Datum: the head's rocking axis; x along the rail, y up.

- Holds a collector's live shoe in the rail's slot, 10 wide and 15 deep, and covers the holder below.
- Shoe: 76 × 5, foot at y = 12, face at 34, used until 28. Its 10 wide tab goes down at x = 33 to an M4 terminal at y = 0 with 9 mm washers.
- Holder: 95 × 14.6, rim at y = 10, inner end faces at x = ±45.5; notches under the end walls have their tops at 1.2. A chamber at x = 33, 17.5 × 22 outside with 2 mm walls, has its underside at −23.
- Cable: 6.5 across, leaves its lug downward at y = −14, 0.8 off centre. No pull may reach the lug.
- Must come off upward with a screwdriver, bringing shoe and cable.
- 500 V; UL 94 V-0; dust. 20,000 a year.

The hood touches live metal and must snap on, so it is moulded in flame-retardant PC. Its blade is 9 mm wide, 0.5 mm clear of the slot on each side, with round, raked ends. It stops at y = 27, so the spent shoe still stands 1 mm proud. The trough is 5.7 mm wide at its mouth and closed below except for the tab's sleeve. The terminal's washers lie under that sleeve and keep the shoe in.

A 1.8 mm roof covers holder and chamber. Two latches, 1.3 mm thick, catch in the notches with 0.8 mm barbs. Bending them over about 9 mm strains them by less than 2%. Two pegs locate the hood between the holder's side walls.

Beside the lug hang two jaws with two pairs of teeth. Their round seat is 5.8 mm, so it presses 0.35 mm into the sheath, and the chamber's walls hold the jaws shut. The mould parts on the middle plane, which frees barbs and teeth.

The model, in CadQuery:

```python
"""Hood."""

from math import radians, tan
import cadquery as cq

CORE_DRAFT = 0.6
EDGE_R = 0.8
WALL = 2
HOLDER_L, FLOOR, RIM, CORNER_R = 95, -1.5, 10, 1.5
OUTLET_X, OUTLET_L, OUTLET_END = 33, 17.5, -23
HOLDER_W = 14.6
OUTLET_W = 22
HOOD_L, HOOD_TOP_L, HOOD_UNDER, HOOD_TOP, HOOD_R, HOOD_RAKE = 132, 122, 11.5, 27, 4.5, 20
HOOD_W = 9
ROOF_T, HOOD_PLAY, PEG_XS, PEG_T, PEG_L = 1.8, 0.15, (-34, 20), 1.6, 9
CATCH_Y, CATCH, LATCH_T, LATCH_W, LATCH_PLAY = 1.2, 0.8, 1.3, 6, 0.2
JAW_GAP, JAW_LEAD, JAW_T, TOOTH_YS = 3, 4, 2, (-16, -19)  # the cable snaps in sideways between the jaws' teeth
JAW_BORE = 5.8  # their round seat presses 0.35 into its sheath
SHOE_L = 76
SHOE_T, SHOE_SEAT, SHOE_PLAY, TAB_W = 5, 12, 0.7, 10  # the play is at the mouth of its drafted trough
TERMINAL_Y = 0
TERMINAL_WASHER_D = 9
PALM_T = 1
BARREL_D = 5.6
BARREL_END = 14
LATCH_X = HOLDER_L / 2 - WALL - HOOD_PLAY
SLEEVE_END = TERMINAL_Y + TERMINAL_WASHER_D / 2 + 0.3  # the terminal's washers lie under it and keep the shoe in the hood
BARREL_UP = BARREL_D / 2 - 0.1  # the barrel's axis above the palm's face
CABLE_BACK = SHOE_T / 2 + PALM_T - BARREL_UP
CRIMP_Y = TERMINAL_Y - BARREL_END


def level(y, x=0, z=0):
    """A level workplane in a piece that is drawn from the side; its normal points up."""
    return cq.Workplane(cq.Plane(origin=(x, y, z), xDir=(1, 0, 0), normal=(0, 1, 0)))


def on_cable(y):
    """A level plane on the cable's axis in the head."""
    return level(y, OUTLET_X, -CABLE_BACK)


def above_seam(top=HOOD_TOP):
    """The room over the holder's rim; the seam is a shallow V, which gives the hood's underside its draft"""
    return (
        cq.Workplane("XY", origin=(0, (RIM + top) / 2, 0))
        .rect(2 * HOOD_L, top - RIM)
        .extrude(OUTLET_W, both=True, taper=CORE_DRAFT)
    )


def hood_blade(under, wall=0):
    """The narrow, round-nosed part of the hood that runs in the rail's slot; with a wall, the room inside it."""
    height, width = HOOD_TOP - under, HOOD_W - 2 * wall
    length = HOOD_TOP_L + 2 * (height * tan(radians(HOOD_RAKE)) - wall)
    middle = (0, under + (height - wall) / 2, 0)
    section = cq.Sketch().trapezoid(width, height - wall, 90 - CORE_DRAFT if wall else 90)
    side = cq.Sketch().trapezoid(length, height - wall, 90 - HOOD_RAKE)
    blade = (
        cq.Workplane("ZY", origin=middle).placeSketch(section).extrude(HOOD_L, both=True)
        .intersect(cq.Workplane("XY", origin=middle).placeSketch(side).extrude(HOOD_W, both=True))
        .edges("not(<Y or >Y)").fillet(width / 2 - 1)
    )
    for plane, view, radius in (("ZY", section, EDGE_R), ("XY", side, HOOD_R - wall)):
        rounded = view.vertices(">Y").fillet(radius)
        blade = blade.intersect(
            cq.Workplane(plane, origin=middle).placeSketch(rounded).extrude(HOOD_L / 2, both=True)
        )
    return blade


def hood_trough():
    """The shoe's seat, closed below but for its tab"""
    end, tab = (SHOE_L + SHOE_PLAY) / 2, OUTLET_X - TAB_W / 2 - HOOD_PLAY
    floor = (
        cq.Workplane("XY")
        .polyline([(-SHOE_L, 0), (tab, 0), (tab - 0.15, SHOE_SEAT), (-SHOE_L, SHOE_SEAT)]).close()
        .extrude(HOOD_W, both=True)
        .edges("|Z").fillet(EDGE_R)
    )
    return (
        level(HOOD_TOP)
        .rect(2 * end, SHOE_T + SHOE_PLAY)
        .extrude(SLEEVE_END - HOOD_TOP, taper=CORE_DRAFT)
        .cut(floor)
    )


def hood_pockets():
    """They core the blade's ends from below, walled off from the shoe"""
    cores = level(RIM)
    for x0, x1 in ((SHOE_L / 2 + WALL, LATCH_X - LATCH_T - 0.4), (LATCH_X + CATCH + 0.3, HOOD_L)):
        cores = cores.moveTo((x0 + x1) / 2, 0).rect(x1 - x0, 2 * HOOD_W)
    cores = cores.extrude(HOOD_TOP - RIM, taper=CORE_DRAFT).mirror("YZ", union=True)
    return hood_blade(RIM, WALL).intersect(cores)


def jaw_seat():
    """The round seat in the jaws' teeth, which keeps pull and bending off the crimp"""
    return on_cable(OUTLET_END).circle(JAW_BORE / 2).extrude(CRIMP_Y - OUTLET_END)


back, tip, barb = OUTLET_L / 2 - WALL - HOOD_PLAY, OUTLET_END + WALL + 0.5, CATCH_Y - LATCH_PLAY
heel = back - (RIM - tip) * tan(radians(CORE_DRAFT)) + 0.1

# over the holder
roof = (
    level(RIM).rect(HOLDER_L, HOLDER_W).extrude(ROOF_T)
    .union(level(RIM, OUTLET_X).rect(OUTLET_L, OUTLET_W).extrude(ROOF_T))
    .edges("|Y").fillet(CORNER_R)
    .faces(">Y").edges().fillet(EDGE_R)
    .intersect(above_seam(RIM + ROOF_T))
)

# latches inside the holder's end walls, whose roots locate the hood lengthwise
latches = (
    cq.Workplane("XY")
    .polyline([
        (LATCH_X, RIM + 1), (LATCH_X - LATCH_T, RIM + 1), (LATCH_X - 1, FLOOR + 0.2), (LATCH_X - 0.1, FLOOR + 0.2),
        (LATCH_X + CATCH, barb - 0.5), (LATCH_X + CATCH, barb), (LATCH_X, barb),
    ]).close()
    .extrude(LATCH_W / 2, taper=CORE_DRAFT)
    .mirror("YZ", union=True)
)

# the tab's sleeve, and two jaws that the chamber's walls close on the cable
jaw = heel - JAW_T
tooth_tip = 1 - 3 * tan(radians(10))  # half the tooth's height
tooth_root = tooth_tip + (jaw - JAW_GAP / 2) * tan(radians(10))
half = [(TAB_W / 2 + 0.25, SLEEVE_END), (TAB_W / 2 + 0.25, TERMINAL_Y), (jaw, TERMINAL_Y - TAB_W)]
for y in TOOTH_YS:
    half += [(jaw, y + tooth_root), (JAW_GAP / 2, y + tooth_tip), (JAW_GAP / 2, y - tooth_tip), (jaw, y - tooth_root)]
half += [(jaw, tip), (heel - 0.8, tip), (heel, tip + 1.5), (back, RIM + 1)]
sleeve = (
    cq.Workplane("XY", origin=(OUTLET_X, 0, 0))
    .polyline(half + [(-x, y) for x, y in reversed(half)]).close()
    .extrude(HOOD_W / 2, taper=CORE_DRAFT)
)
hood = latches.union(sleeve).mirror("XY", union=True)

# Vs that lead the cable in between the teeth
lead_y = JAW_GAP / 2 + JAW_LEAD
hood = hood.cut(
    on_cable(CRIMP_Y).pushPoints([(0, -lead_y), (0, lead_y)]).polygon(4, 2 * JAW_LEAD).extrude(tip - CRIMP_Y)
)

# pegs between the holder's side walls
pegs = (
    level(RIM + 1)
    .pushPoints([(x, 0) for x in PEG_XS])
    .rect(PEG_T, HOLDER_W - 2 * (WALL + HOOD_PLAY))
    .extrude(-PEG_L, taper=CORE_DRAFT)
)

hood = hood.union(pegs).union(roof).union(hood_blade(HOOD_UNDER))
hood = hood.cut(hood_trough()).cut(hood_pockets()).cut(jaw_seat())

result = hood
```
